An optical encoder behind a servo motor has its own small spindle. Stations run rearward along the axis.

- Drive: a plastic disc with a slot 3.95 mm wide grips the spindle's front end without play. The spindle may start at station 119.2, and the disc needs a shoulder at 123.2 to limit its float. The slot is 13 mm long at its mouth.
- Two bearings of 8 mm bore lie at stations 125 to 130 and 134 to 139, with a spacer between. Their inner rings are 10.6 mm across and are clamped from behind.
- The housing's lip, 14 mm in bore, surrounds the spindle from station 123.5 to 125.
- A hub with an 8.02 mm bore sits at the rear, its floor at station 143.5. An M3 screw through it reaches station 137.2 and clamps hub, bearings and spacer.
- 3,000 rpm, 90 °C, no service for 20,000 h. 20,000 a year.

The spindle is a small turned part with two precise features, the bearing seat and the drive tongue. I choose stainless 303: it cuts freely and needs no plating, which would spoil both fits.

The journal is 8 h6 over its whole 18 mm, so bearings, spacer and hub all slide on from the rear. It ends at station 143, 0.5 mm short of the hub's floor. The screw therefore clamps the stack of rings and never the shaft's end. The M3 thread is 7.5 mm deep, enough for the screw's 5.8 mm.

In front, a 10 mm shoulder bears on the inner ring alone. The head is 13 mm across, which gives the tongue the slot's full length and still clears the lip by 0.5 mm.

The tongue is 4 mm wide and 4 mm high, milled and then ground on both flanks to ±0.007 mm. It is 0.05 mm wider than the slot, and that interference removes the play.

The part in build123d (millimetres):

```python
"""Encoder shaft."""

from build123d import *

COUPLING_D, TONGUE_W, TONGUE_H, TONGUE_Z, COUPLING_WEB = 13, 4, 4, 111, 2.4  # Oldham coupling
COUPLING_PLAY = 0.9
COUPLING_H = 2 * TONGUE_H + COUPLING_WEB
ENCODER_BEARING = (8, 16, 5)
ENCODER_BEARING_Z = 125
ENCODER_SHAFT_END, ENCODER_SHOULDER_D = 143, 10
UP = (Align.CENTER, Align.CENTER, Align.MIN)


def station(z):
    return Plane.XY.offset(z)


def outline(points, plane=Plane.XY):
    """A polygon, anticlockwise; a third number rounds that corner."""
    with BuildSketch(plane) as sketch:
        Polygon(*[p[:2] for p in points], align=None)
        for x, y, radius in (p for p in points if len(p) == 3):
            fillet(sketch.vertices().sort_by_distance((x, y, 0))[0], radius)
    return sketch.sketch


def section(points):
    """Half a section through the axis, from (radius, station) corners."""
    return outline(points, Plane.XZ)


def steps(*lengths):
    """The outline of a shaft from (diameter, from, to, chamfer at from, chamfer at to)."""
    points = []
    for d, z0, z1, first, last in lengths:
        points += [(d / 2 - first, z0), (d / 2, z0 + first)] if first else [(d / 2, z0)]
        points += [(d / 2, z1 - last), (d / 2 - last, z1)] if last else [(d / 2, z1)]
    return points


def tongue_cuts(z):
    with BuildPart() as cuts:
        with Locations((0, TONGUE_W / 2 + 5, z), (0, -TONGUE_W / 2 - 5, z)):
            Box(2 * COUPLING_D, 10, TONGUE_H, align=UP)
    return cuts.part


ENCODER_TONGUE_Z, ENCODER_HEAD_END = TONGUE_Z + COUPLING_H + 2 * COUPLING_PLAY - TONGUE_H, ENCODER_BEARING_Z - 0.6
ENCODER_SHAFT_OUTLINE = steps((COUPLING_D, ENCODER_TONGUE_Z, ENCODER_HEAD_END, 0.3, 0.3), (ENCODER_SHOULDER_D, ENCODER_HEAD_END, ENCODER_BEARING_Z, 0, 0),
                              (ENCODER_BEARING[0], ENCODER_BEARING_Z, ENCODER_SHAFT_END, 0, 0.4))
ENCODER_THREAD = 7.5

with BuildPart() as shaft:
    revolve(section([(0, ENCODER_TONGUE_Z), *ENCODER_SHAFT_OUTLINE, (0, ENCODER_SHAFT_END)]), Axis.Z)
    add(tongue_cuts(ENCODER_TONGUE_Z), mode=Mode.SUBTRACT)
    with Locations(station(ENCODER_SHAFT_END)):
        Hole(1.5, ENCODER_THREAD)
        Hole(1.25, ENCODER_THREAD + 1.5)

result = shaft.part
```
